At each outer corner of the motion platform two gearboxes end next to each other, and this part joins them. It also takes the blow when a crank overruns.

Plan datum: the machine's centre, y out through the corner, x across; z from the floor. The gearboxes' end faces lean 30° outward from the x direction, one on each side. Each offers M14 holes at (±227, 1072), z 108 and 300, and at (±373, 1156), z 300. Keep clear of an oil plug at (±300, 1114), z 122, and a bolt head at (±373, 1156), z 108.

A buffer on a backing plate pushes outward, square to each end face, at (±155, 1031), z 148, with up to 27 kN. Two M5 screws hold each backing plate, at (±161, 1034) and (±178, 1044), z 127. A lid on top hangs on M8 screws at x ±73, z 299. We need 120 a year.

The blow decides this part. It comes 27 kN strong at x ±155, so I put the folds at about x ±141, right beside it. There the sheet is stiffest, and the force goes into the fold instead of bending a flat wing.

It is one 5 mm sheet, 290 mm high, laser-cut and bent 30° at each side, so that both wings lie flat on the gearboxes and take three M14 bolts each. I choose S355: by estimate a wing in S235 would give way at about 18 kN. Even so, a hard stop may leave a set of a few tenths of a millimetre, so it needs a look after every trip.

Each wing's lower outer part is cut away, which leaves the oil plug and the neighbouring bolt free. Small holes take the backing plates' M5 screws and the lid's M8 screws, and pairs of slits take cable ties.

The part in FreeCAD (millimetres):

```python
"""Bridge."""

import math
import FreeCAD as App
import Part
from FreeCAD import Vector

MODULE_R = 817  # machine centre to a gearbox's middle plane
STOUT = 5
CLEAR = {5: 5.5, 8: 9, 14: 15.5}
SLIT = (13, 4)  # for a cable tie
SLIT_PITCH = 11
BOX_END = 815
BOX_BOLT_Y = 84
END_BOLT_Z = (108, 300)
BRIDGE_R, BRIDGE_Z, BRIDGE_END = 1029, (41, 331), 918
BRIDGE_SCREW = (73, 299)
STOP_SCREWS = [(656, 127), (676, 127)]

X_AXIS, Z_AXIS = Vector(1, 0, 0), Vector(0, 0, 1)


def sin(angle):
    return math.sin(math.radians(angle))


def cos(angle):
    return math.cos(math.radians(angle))


def tan(angle):
    return math.tan(math.radians(angle))


def both(half):
    """An outline that is symmetric about the y axis, from its right half, drawn upward."""
    return [*half, *((-p[0], *p[1:]) for p in reversed(half) if p[0])]


def at_corner(x, y):
    """Plan position of a point that lies x from the machine's centre square to the right gearbox's end face, and y along that face."""
    return y * cos(30) - x * sin(30), x * cos(30) + y * sin(30)


def plate(edges):
    return Part.Face(Part.Wire(edges)).extrude(Vector(0, 0, STOUT))


def outline(points):
    """A polygon as a plate; a point (x, y, r) is a corner rounded by r."""
    corners = [Vector(p[0], p[1], 0) for p in points]
    runs = []
    for k, (point, corner) in enumerate(zip(points, corners)):
        if len(point) == 2:
            runs.append([corner])
            continue
        back, on = ((corners[(k + step) % len(corners)] - corner).normalize() for step in (-1, 1))
        half = back.getAngle(on) / 2
        reach, bulge = point[2] / math.tan(half), point[2] / math.sin(half) - point[2]
        runs.append([corner + back * reach, corner + (back + on).normalize() * bulge, corner + on * reach])
    edges = []
    for a, b in zip(runs, runs[1:] + runs[:1]):
        if len(a) == 3:
            edges.append(Part.Arc(*a).toShape())
        edges.append(Part.makeLine(a[-1], b[0]))
    return plate(edges)


def window(x0, x1, y0, y1, r):
    return outline([(x0, y0, r), (x1, y0, r), (x1, y1, r), (x0, y1, r)])


def circles(points, d):
    return [Part.makeCylinder(d / 2, STOUT, Vector(x, y, 0)) for x, y in points]


def slits(x, y, turn=0):
    r = SLIT[1] / 2
    c = SLIT[0] / 2 - r
    place = App.Placement(Vector(x, y, 0), App.Rotation(Z_AXIS, turn))
    slots = []
    for m in (-SLIT_PITCH / 2, SLIT_PITCH / 2):
        slot = plate([
            Part.makeLine(Vector(-c, m - r, 0), Vector(c, m - r, 0)),
            Part.Arc(Vector(c, m - r, 0), Vector(c + r, m, 0), Vector(c, m + r, 0)).toShape(),
            Part.makeLine(Vector(c, m + r, 0), Vector(-c, m + r, 0)),
            Part.Arc(Vector(-c, m + r, 0), Vector(-c - r, m, 0), Vector(-c, m - r, 0)).toShape(),
        ])
        slots.append(slot.transformed(place.toMatrix()))
    return slots


def setback(angle, radius):
    """From the corner where two faces would meet to the start of the bend between them."""
    return radius * tan(abs(angle) / 2)


def fold(side):
    """The bend between the bridge's face and a wing."""
    x, (low, high) = side * BRIDGE_HALF, BRIDGE_Z
    y0, y1 = BRIDGE_R - STOUT, BRIDGE_R
    end = Part.makePolygon([Vector(x, y0, low), Vector(x, y1, low), Vector(x, y1, high), Vector(x, y0, high), Vector(x, y0, low)])
    return Part.Face(end).revolve(Vector(x, BRIDGE_R + STOUT, 0), Z_AXIS, side * 30)


def upright(y):
    """The plane at y with coordinates x and z; a sheet on it grows toward -y."""
    return App.Placement(Vector(0, y, 0), App.Rotation(X_AXIS, 90))


WING_X = BOX_END + STOUT
WING_ROOT = (BRIDGE_R - WING_X * cos(30)) / sin(30)
BRIDGE_HALF = at_corner(WING_X, WING_ROOT)[0] - setback(30, STOUT)


def wing_plane(side):
    """The outer face of a bridge's wing; its coordinates are side times the distance along the wing, counted from abreast of the machine's centre, and z."""
    turn = App.Rotation(Z_AXIS, side * 30) * App.Rotation(X_AXIS, 90)
    return App.Placement(Vector(-side * WING_X * sin(30), WING_X * cos(30), 0), turn)


face, (low, high) = upright(BRIDGE_R), BRIDGE_Z
root = WING_ROOT + setback(30, STOUT)

sheet = outline(both([(75, 112, 35), (BRIDGE_HALF - 2, low), (BRIDGE_HALF, low), (BRIDGE_HALF, high)]))
holes = []
for side in (-1, 1):
    holes.append(window(side * 48, side * 98, 151, 260, 18))
    holes += circles([(side * BRIDGE_SCREW[0], BRIDGE_SCREW[1])], CLEAR[8])
    holes += slits(side * 116, 272)
bridge = sheet.cut(holes).transformed(face.toMatrix())

flanges = []
for side in (-1, 1):
    flanges.append(fold(side))
    rim = [(root, low), (766, low, 4), (775, 52, 4), (775, 168, 20), (868, 260, 15), (BRIDGE_END, 260, 5), (BRIDGE_END, high, 5), (root, high)]
    wing = outline([(side * p[0], *p[1:]) for p in rim])
    holes = [
        outline([(side * x, z, r) for x, z, r in ((680, 153, 16), (702, 153, 12), (794, 258, 6), (680, 258, 8))]),
        window(side * 659, side * 699, 52, 112, 6),
        window(side * 713, side * 737, 52, 74, 3),
    ]
    bolts = [(-BOX_BOLT_Y, END_BOLT_Z[0]), (-BOX_BOLT_Y, END_BOLT_Z[1]), (BOX_BOLT_Y, END_BOLT_Z[1])]
    holes += circles([(side * (MODULE_R + y), z) for y, z in bolts], CLEAR[14])
    holes += circles([(side * x, z) for x, z in STOP_SCREWS], CLEAR[5])
    holes += slits(side * 661, 256, 90)
    flanges.append(wing.cut(holes).transformed(wing_plane(side).toMatrix()))

result = bridge.fuse(flanges).removeSplitter()
Part.show(result)
```
